This wheel drives a steel crawler chain. It works in mud and grit, and it wears, so it must come off without opening the gearbox.

- Chain: pitch 101.6 mm; hardened bushings 32.1 in diameter; 36 mm free between the links.
- Bushing centres should run at about 188 mm radius, with teeth that wear evenly.
- Datum: the chain's middle plane. The gearbox offers a flat face at -8, from 224 to 270 in diameter, a pilot of 223.9 that stands out through the wheel, and twelve M12 threads on a 248 circle.
- Screws go in from outside.
- Torque: 3,400 N m driving, 3,470 N m braking.
- Chain pull: up to 18.7 kN, at worst on one tooth.
- Quantity: 200 a year.

At 188 mm radius the chain could sit in 11.5 gaps. I use that: 23 teeth, with every second gap taken. On the next turn the chain uses the others, so all teeth wear alike.

The wheel is sand-cast in 42CrMo4 with 4 mm of stock on the walls of the gaps, which saves roughing out 23 large gaps. They can't stay as cast: a sand casting of this size strays by a millimetre or more, and 2° of draft over half the width takes another 0.45, where a bushing has only 0.26. So the gaps are milled to the drawn shape, with straight walls. The web, bore and holes are milled too, and the wheel is hardened against grit.

Each gap has a seat of radius 16.3, so a bushing lies in it with about 0.26 to spare. Tips end at 199 radius. A tooth is 15.4 thick on the pitch circle and about 23 wide there; 18.7 kN on one tooth gives 53 MPa in shear. Teeth are 26 wide at the root and narrow to about 18 at the tip, which leaves 5 mm a side between the links and leads them in.

The web is 16 thick, centred on the chain, and rests on the hub's face. Its 224.1 bore slips over the pilot.

The model, in FreeCAD:

```python
"""Sprocket."""

import FreeCAD as App
import Part
from FreeCAD import Vector
from math import atan2, cos, degrees, hypot, pi, radians, sin, sqrt

CLEAR = {6: 6.6, 8: 9, 10: 11, 12: 13.5, 14: 15.5}  # ISO 273 clearance holes
PITCH = 101.6


def both_ends(half):
    """A half section that is symmetric about z = 0, from its upper corners (outside first)."""
    return [(r, -z) for r, z in reversed(half)] + half


TEETH = 23
PITCH_R = PITCH / 2 / sin(2 * pi / TEETH)
TIP_R, SEAT_R, SEAT_ARC = 199, 16.3, 62
TOOTH_W, TIP_W, WEB_W, RIM_R, WEB_R = 26, 18, 16, 158, 148
RING_D = 224
SPROCKET_SCREWS = (124, 12, 0)


def polar(r, angle):
    return r * cos(radians(angle)), r * sin(radians(angle))


def circle_of(holes):
    r, count, first = holes
    return [polar(r, first + 360 * k / count) for k in range(count)]


def half_section(profile):
    points = [Vector(r, 0, z) for r, z in profile]
    return Part.Face(Part.makePolygon(points + points[:1]))


def sprocket_gap(k):
    """Tip, flank, seat, flank and tip of one gap."""
    foot = (PITCH_R - SEAT_R * cos(radians(SEAT_ARC)), SEAT_R * sin(radians(SEAT_ARC)))
    way = polar(1, 90 - SEAT_ARC)
    along = foot[0] * way[0] + foot[1] * way[1]
    run = sqrt(along ** 2 + TIP_R ** 2 - hypot(*foot) ** 2) - along
    tip = (foot[0] + run * way[0], foot[1] + run * way[1])
    points = [(tip[0], -tip[1]), (foot[0], -foot[1]), (PITCH_R - SEAT_R, 0), foot, tip]
    return [Vector(*polar(hypot(x, y), degrees(atan2(y, x)) + 360 * k / TEETH), -TOOTH_W) for x, y in points]


def sprocket_outline():
    edges = []
    for k in range(TEETH):
        gap = sprocket_gap(k)
        edges += [
            Part.LineSegment(gap[0], gap[1]).toShape(),
            Part.Arc(*gap[1:4]).toShape(),
            Part.LineSegment(gap[3], gap[4]).toShape(),
            Part.LineSegment(gap[4], sprocket_gap((k + 1) % TEETH)[0]).toShape(),
        ]
    return Part.Face(Part.Wire(edges))


SPROCKET = both_ends([(TIP_R + 1, TIP_W / 2), (PITCH_R - 6, TOOTH_W / 2), (RIM_R, TOOTH_W / 2), (WEB_R, WEB_W / 2 + 2), (WEB_R, WEB_W / 2), (RING_D / 2 + 0.05, WEB_W / 2)])

sprocket = sprocket_outline().extrude(Vector(0, 0, 2 * TOOTH_W))
sprocket = sprocket.common(half_section(SPROCKET).revolve(Vector(0, 0, 0), Vector(0, 0, 1), 360))
sprocket = sprocket.cut([
    Part.makeCylinder(CLEAR[12] / 2, 2 * TOOTH_W, Vector(x, y, -TOOTH_W))
    for x, y in circle_of(SPROCKET_SCREWS)
])

result = sprocket
Part.show(result)
```
